A bought rod end sits in the middle of a fork and may slide sideways on its screw by no more than half a millimetre. Fill the gap on each side of it.

From the fork's mid-plane: the ball's faces are at 7, and each fork plate runs from 13.65 to 20. The plates can be reamed to suit your part. The ball is 19 in diameter with a 10 mm bore, and its flat face is 12.9 across. A 10 mm shoulder screw passes through everything; its shoulder is 40 long, so the nut stops there and does not squeeze the fork. The rod end's housing tilts about 8° round the ball and must stay free.

Load is up to 1.2 kN across the screw, shared by both sides. The fitter has to drop the ball in without holding loose parts. Wet, gritty site. Each robot has two such forks, so 800 a year.

Loose washers would be awkward, so each spacer is pressed into its fork plate and stays there. It is turned from S235 bar, 14.05 in diameter for a plate reamed to 14, with a 10.2 bore that clears the screw. Zinc protects it.

It is pressed in from outside. At 12.75 long, two flush spacers would each end 0.25 short of the ball. That uses up the whole 0.5 mm of side play and leaves nothing for a narrow ball or a fork welded wide. So only a fork's first spacer goes in until flush; the second is pressed in until a 14.3 gauge block just slides between the noses. The ball then drops in freely with 0.3 mm of side play, which leaves 0.2 for a narrow ball. The screw's head goes on the first spacer's side, where it rests on the plate. From there to the second spacer's outer end is 39.8, so the nut still stops on the 40 shoulder. Put in from the other side, the screw would squeeze a fork welded wide.

The first 7.35 mm is straight, enough to fill the 6.35 plate. From there the nose tapers to 12.4, which leads the spacer into its reamed hole; the ball finds its way in by its own round shoulders. The nose also stays inside the ball's 12.9 flat, so the housing can tilt without touching it.

The part is drilled, turned and parted off in one chucking.

CAD program (CadQuery, mm):

```python
"""Rod end spacer. Pressed into the fork from outside, tapered nose first. Z = 0 is its outer end, 20 from the fork's mid-plane when flush; Z points in toward the ball."""

import cadquery as cq

T6 = 6.35
BALL_W, TIE_SEAT = 14, 14  # the rod ends' balls, and the seats of their spacers
TOWER_X = (20, 130)

d, length = TIE_SEAT + 0.05, TOWER_X[0] - BALL_W / 2 - 0.25

result = (
    cq.Workplane("XZ")
    .polyline([(10.2 / 2, 0), (d / 2, 0), (d / 2, T6 + 1), (12.4 / 2, length), (10.2 / 2, length)])
    .close()
    .revolve(360, (0, 0), (0, 1))
)
```
